This gear takes the crank's turning from a pinion to the sleeve that winds a gramophone's springs, at half the pinion's speed.

Measure from the sleeve's front end, along its axis. The sleeve is 15.96 mm across with two flats 12.5 mm apart, running from 0 to 4.86 mm. A thrust washer lies behind at 4.81. In front, a fixed boss ends at −0.3 and a screw head, 28.5 mm off the axis, at −0.9. The pinion has 33 teeth of module 1, pressure angle 20°, with its axis 49.5 mm away and its teeth from −0.9 to 4.6.

The sleeve takes 4.35 N m at full wind. A violent pull on the crank can make that 19 N m. It runs greased, a few turns at a time. We need 20,000 a year.

Half speed from 33 teeth means 66, which also fits the 49.5 mm centres. The gear is 68 mm across.

I blank it from C45 plate, hob the teeth, harden it to about 30 HRC and black it. At 19 N m the tooth force is 19,000 / 33 = 576 N. Over 4.6 mm of shared face with a form factor of 0.42 that is about 300 MPa, which suits hardened C45 but would be too much for soft sheet.

The thickness is 4.76 mm, nearly all the room between boss and washer, because both teeth and flats gain from width. The hole copies the sleeve with 0.2 mm of play: 16.16 mm round, 12.7 mm across its flats. The two flats carry the torque without a key or a screw, so the hole is punched with the blank. The web stays solid; it is a plain disc that can be hobbed in a stack.

The model, in CadQuery:

```python
"""Winding gear."""

from math import acos, atan, cos, degrees, pi, radians, sin, tan
import cadquery as cq

WINDER = dict(module=1, teeth=66, helix=0, pressure_angle=20, shift=0, backlash=0.1, topped=0)
WINDER_T = 4.76
JOURNAL_D = 16
FLATS = 12.5


def polar(r, a):
    return r * cos(radians(a)), r * sin(radians(a))


def transverse(g):
    """Pitch, pitch radius and pressure angle in the plane of a gear."""
    m = g["module"] / cos(radians(g["helix"]))
    return pi * m, m * g["teeth"] / 2, atan(tan(radians(g["pressure_angle"])) * m / g["module"])


def outside(g):
    """A gear's outside diameter."""
    return round(2 * (transverse(g)[1] + (1 + g["shift"]) * g["module"] - g["topped"]), 2)


def tooth(g):
    """A tooth's thickness on the pitch circle."""
    pitch, _, alpha = transverse(g)
    return pitch / 2 + 2 * g["shift"] * g["module"] * tan(alpha) - g["backlash"]


def involute(base, r):
    """The angle by which an involute of the base circle has turned at r."""
    angle = acos(min(base / r, 1))
    return tan(angle) - angle


def toothed(g):
    """A gear's outline, with a gap on +x."""
    _, r, alpha = transverse(g)
    base, root, tip, step = r * cos(alpha), r - (1.25 - g["shift"]) * g["module"], outside(g) / 2, 360 / g["teeth"]
    half = lambda q: degrees(tooth(g) / 2 / r + involute(base, r) - involute(base, q))
    flank = (root, r, tip)
    outline = cq.Workplane("XY").moveTo(*polar(root, step / 2 - half(root)))
    for a in ((k + 0.5) * step for k in range(g["teeth"])):
        rise, fall = ([polar(q, a + side * half(q)) for q in flank] for side in (-1, 1))
        outline = (
            outline.threePointArc(rise[1], rise[2])
            .threePointArc(polar(tip, a), fall[2])
            .threePointArc(fall[1], fall[0])
            .threePointArc(polar(root, a + step / 2), polar(root, a + step - half(root)))
        )
    return outline.close()


def winder_hole():
    return (
        cq.Workplane("XY")
        .circle(JOURNAL_D / 2 + 0.08)
        .extrude(WINDER_T)
        .intersect(cq.Workplane("XY").box(2 * JOURNAL_D, FLATS + 0.2, WINDER_T, centered=(True, True, False)))
    )


gear = (
    toothed(WINDER)
    .extrude(WINDER_T)
    .rotate((0, 0, 0), (0, 0, 1), 90)
    .cut(winder_hole())
)

result = gear
```
